A rescue vehicle's central shaft passes over each axle and drives it through a worm. Design that worm; distances run both ways from its middle.

- It meshes with a bronze wheel: 40 teeth, module 1.5, throated for a right-handed two-start worm of 18 mm pitch diameter, 12 mm wide, axes 39.5 mm apart.
- Ball bearings of 10 mm bore sit from 34 to 40 mm on each side, in 22 mm seats. The worm goes in through one of these seats.
- Shafts or hubs with an 8 mm bore slide over one or both ends, from 47 mm outward. The shafts' sockets end at 62 mm; shafts and hubs alike are cross-pinned with 3 mm pins at 54 mm.
- Up to 1.3 N m, and up to 3,330 rpm; the wheel pushes back with up to 590 N along the axis, either way.
- It runs in grease in a closed case. Three a year.

A worm slides on its wheel all the time, so I want a hard, polished thread on a tough core: 16MnCr5, turned and threaded in one piece with its shaft, with the thread case-hardened and the bearing seats ground between centres.

The wheel fixes module, starts and pitch diameter. That makes the tips 21 mm, which still pass the 22 mm bearing seat. The thread is 30 mm long, because the wheel's rim can touch it over almost that length.

On each side a 13.5 mm neck runs out to 34 mm. Its end is the shoulder for the inner ring, so 590 N of thrust goes straight into a bearing whichever way the vehicle drives. The journals are 10.005 mm for a light press. The 7.98 mm ends stop at 60 mm, 2 mm short of the sockets' floors. At the 3 mm cross hole, 1.3 N m gives only about 19 MPa. Both ends are alike, so the worm fits any axle either way round.

CAD program (CadQuery, mm):

```python
"""Drive worm."""

from math import asin, cos, degrees, pi, radians, tan
import cadquery as cq

WORM_MODULE = 1.5
WORM_STARTS = 2
WORM_D = 18
WORM_L = 30
WORM_END = 60
WORM_PIN = 54
K5 = 0.005  # a bearing's journal is so much larger than the bearing's bore


def steps(start, *lands, edge=0.3):
    """The (radius, z) line of a turned surface from lands (diameter, end), with its outer corners chamfered."""
    line, z = [], start
    for k, (d, end) in enumerate(lands):
        r = d / 2
        before, after = lands[k - 1][0] / 2 if k else 0, lands[k + 1][0] / 2 if k + 1 < len(lands) else 0
        line += [(r - edge, z), (r, z + edge)] if r - before > edge > 0 else [(r, z)]
        line += [(r, end - edge), (r - edge, end)] if r - after > edge > 0 else [(r, end)]
        z = end
    return line


def turned(outside):
    """Revolves the section between a (radius, z) line and the z axis about z."""
    section = [*outside, (0, outside[-1][1]), (0, outside[0][1])]
    return cq.Workplane("XZ").polyline(section).close().revolve(360, (0, 0, 0), (0, 1, 0))


def lead_angle(module, starts, d):
    return degrees(asin(module * starts / d))


def worm_lead(module, starts, d):
    return pi * module * starts / cos(radians(lead_angle(module, starts, d)))


def worm_groove_floor(module):
    return round(pi * module / 2 - 2.5 * module * tan(radians(20)) + 0.04, 2)


def worm_thread(module, starts, d, length):
    """A right-handed worm about z = 0, with a groove centred on +x."""
    lead, root, past = worm_lead(module, starts, d), d / 2 - 1.25 * module, d / 2 + module + 0.2
    floor = worm_groove_floor(module) / 2
    mouth = floor + (past - root) * tan(radians(20))
    section = cq.Workplane("XZ").polyline([(root, -floor), (past, -mouth), (past, mouth), (root, floor)]).close().val()
    helix = cq.Wire.makeHelix(lead, lead, d / 2)
    groove = cq.Solid.sweep(section, [], helix, True, True)
    worm = cq.Workplane("XY").cylinder(length, d / 2 + module).rotate((0, 0, 0), (0, 0, 1), 50)
    turns = int(length / lead / 2) + 2
    for start in range(starts):
        for k in range(-turns, turns):
            worm = worm.cut(cq.Workplane(obj=groove.translate(cq.Vector(0, 0, (k + start / starts) * lead))))
    return worm


WORM_OUTSIDE = steps(-WORM_END, (7.98, -41), (10 + K5, -34), (13.5, 34), (10 + K5, 41), (7.98, WORM_END))


def make_drive_worm():
    """Two starts."""
    thread = worm_thread(WORM_MODULE, WORM_STARTS, WORM_D, WORM_L)
    pins = cq.Workplane("YZ").pushPoints([(0, -WORM_PIN), (0, WORM_PIN)]).circle(3 / 2).extrude(5, both=True)
    return turned(WORM_OUTSIDE).union(thread).cut(pins)


result = make_drive_worm()
```
